We need 40,000 rims a year for the driven wheels of a 15 kg garden robot. The rim carries a soft tyre that is moulded onto it, and a snap-on cover.

Measure z from the tyre's outer face, negative toward the machine.

- Shaft: a steel hexagon, 10 mm across flats, from z = -39 to -15.5, with an M6 thread in its end for a screw and a 12 mm washer.
- Tyre: sits on a radius of 111 mm, from about z = -3 to -40.
- Cover: 184 mm across, with a round skirt of 88 mm radius. Four arms, 12 mm wide and a quarter turn apart, must catch behind a face at z = -18; their barbs reach a radius of 88.9 mm.
- A fixed housing ends at z = -41.

Peak torque is 11 N m, reversing. A bump gives 220 N. The wheel lives in wet grass and must come off with the one screw.

Torque passes through a hexagon in plastic, so that joint decides the material. Glass-filled PP is stiff and doesn't swell in wet grass, so the socket keeps its fit. It is injection moulded.

The socket is 10.16 mm across flats: 0.16 mm of room, of which its rounded corners leave 0.08 mm for scatter. It has no draft and bears on nearly 22 mm. With the load near the corners, the peak pressure is 11,000 / (6 × 21.6 × 2.76² / 3) = 33 MPa, as the rounds end each flat 2.76 mm from its middle. A 3.5 mm floor takes the screw.

A 3 mm web at z = -18 to -15 joins hub and rim. Twelve spokes, 2 mm thick at the web and 1.6 mm at their free edge, stiffen it from behind, where the cover doesn't need the room, and they end at z = -35.

Four slots, 12.6 mm wide, pass through the web. Their outer edge is at a radius of 88.2 mm, so each barb catches by 0.7 mm. The slots let the mould's halves meet, and no slide is needed. Filled PP is sensitive to notches, so the walls meet with 1.5 mm rounds. The socket's own six corners can't stay sharp either. Peak torque stretches the 2.9 mm wall behind them with about 16 MPa, and a sharp corner multiplies that. They have rounds of 0.3 mm, which run on through the lead-in; the shaft's corners still clear them by 0.05 mm. Rounds of 0.4 mm would already lie under the shaft's corners when it takes up its play.

The part in FreeCAD (millimetres):

```python
"""Wheel rim."""

import math
import FreeCAD as App
import Part
from FreeCAD import Vector


def polar(radius, degrees, centre=(0, 0)):
    return centre[0] + radius * math.cos(math.radians(degrees)), centre[1] + radius * math.sin(math.radians(degrees))


def oblong(x0, x1, y0, y1, radius=0):
    return [(x0, y0, radius), (x1, y0, radius), (x1, y1, radius), (x0, y1, radius)]


def hexagon(flats, radius=0):
    return [(*polar(flats / math.sqrt(3), a), radius) for a in range(0, 360, 60)]


WALL = 3  # of the web
ROOT_R = 0.8  # at the roots of ribs and bosses; walls meet with half their thickness
WHEEL_WIDTH = 40
RIM_R = 111
WHEEL_FLATS = 10
WHEEL_PLAY = 0.16
SOCKET_R = 0.3  # at the socket's corners; the shaft's corners still clear it
WHEEL_HUB = (-38, -12)
DISC_SKIRT_R = 88
RIM_WEB = -18
DISC_ARMS = range(0, 360, 90)
DISC_ARM_WIDTH = 12
ORIGIN, AXIS_X, AXIS_Z = Vector(0, 0, 0), Vector(1, 0, 0), Vector(0, 0, 1)


def outline(points, z=0):
    """A closed outline through corners (x, y, radius), anticlockwise."""
    spots, corners = [Vector(p[0], p[1], z) for p in points], []
    for a, p, b, given in zip(spots[-1:] + spots, spots, spots[1:] + spots[:1], points):
        radius = given[2] if len(given) > 2 else 0
        if not radius:
            corners.append((p,))
            continue
        u, v = (a - p).normalize(), (b - p).normalize()
        half = u.getAngle(v) / 2
        reach = radius / math.tan(half)
        middle = (u + v).normalize() * (radius / math.sin(half) - radius)
        corners.append((p + u * reach, p + middle, p + v * reach))
    edges = []
    for corner, following in zip(corners, corners[1:] + corners[:1]):
        if len(corner) > 1:
            edges.append(Part.Arc(*corner).toShape())
        edges.append(Part.LineSegment(corner[-1], following[0]).toShape())
    return Part.Wire(edges)


def turned(profile):
    """A profile (radius, z), or (radius, z, rounding), turned about an upright axis."""
    face = Part.Face(outline(profile)).rotated(ORIGIN, AXIS_X, 90)
    return face.revolve(ORIGIN, AXIS_Z, 360)


def rib(x0, x1, z0, z1, thick=2, draft=0.012):
    """A rib along x from x0 to x1, rooted at z0."""
    d = draft * abs(z1 - z0)
    root = outline(oblong(x0, x1, -thick / 2, thick / 2), z0)
    edge = outline(oblong(x0 + d, x1 - d, -thick / 2 + d, thick / 2 - d), z1)
    return Part.makeLoft([root, edge], True, True)


inner, (hub_in, hub_out) = -WHEEL_WIDTH, WHEEL_HUB

# web, skirt, rim and hub in one profile
rim = turned([
    (0, hub_in),
    (8.9 - 0.01 * (-17 - hub_in), hub_in),
    (8.9 - 0.01 * (-17 - RIM_WEB), RIM_WEB, WALL / 2),
    (DISC_SKIRT_R + 3.6, RIM_WEB, 2),
    (DISC_SKIRT_R + 3.9, -5.6, WALL / 2),
    (RIM_R - 3.4, -5.6, WALL / 2),
    (RIM_R - 2.6, inner),
    (RIM_R + 0.5, inner),
    (RIM_R, -2.6),
    (DISC_SKIRT_R + 0.4, -2.6, 1),
    (DISC_SKIRT_R + 0.2, RIM_WEB + WALL, WALL / 2),
    (7.6, RIM_WEB + WALL, WALL / 2),
    (7.5, hub_out),
    (0, hub_out),
])

spoke_end = inner + 5
spoke = rib(7.6, RIM_R - 2, -5, spoke_end, 2.3)
spoke = spoke.cut(Part.makeCylinder(DISC_SKIRT_R + 2, -RIM_WEB - 1, Vector(0, 0, RIM_WEB + 1)))
rim = rim.fuse([spoke.rotated(ORIGIN, AXIS_Z, a) for a in range(15, 360, 30)])


def at_spoke_root(edge):
    """Whether an edge joins a spoke to the rest; the long free edges of the spokes stay sharp."""
    if edge.CenterOfMass.z < spoke_end + 0.1 and edge.Length > 5:
        return False
    for a in range(15, 180, 30):
        across = Vector(*polar(1, a + 90), 0)
        if all(abs(v.Point.dot(across)) < 1.2 for v in edge.Vertexes):
            return True
    return False


rim = rim.makeFillet(ROOT_R, [e for e in rim.Edges if at_spoke_root(e)])

flats = WHEEL_FLATS + WHEEL_PLAY
socket = Part.Face(outline(hexagon(flats, SOCKET_R), hub_in)).extrude(Vector(0, 0, hub_out - 3.5 - hub_in))  # no draft: it bears on its whole length
flare = 0.6 * 0.9
lead_in = Part.makeLoft([
    outline(hexagon(flats, SOCKET_R), hub_in + 0.8),
    outline(hexagon(flats + 2 * flare, SOCKET_R + flare), hub_in - 0.1),
], True, True)
rim = rim.cut(socket).cut(lead_in)
rim = rim.cut(Part.makeCylinder(3.2, 6, Vector(0, 0, hub_out - 5)))

slot_width = DISC_ARM_WIDTH + 0.6
slot = Part.makeCylinder(DISC_SKIRT_R + 0.2, 2 * WALL + 1, Vector(0, 0, RIM_WEB - 1)).common(
    Part.makeBox(slot_width, RIM_R - DISC_SKIRT_R + 3.4, WHEEL_WIDTH, Vector(-slot_width / 2, DISC_SKIRT_R - 3.4, inner)))
rim = rim.cut([slot.rotated(ORIGIN, AXIS_Z, a) for a in DISC_ARMS])

result = rim
Part.show(result)
```
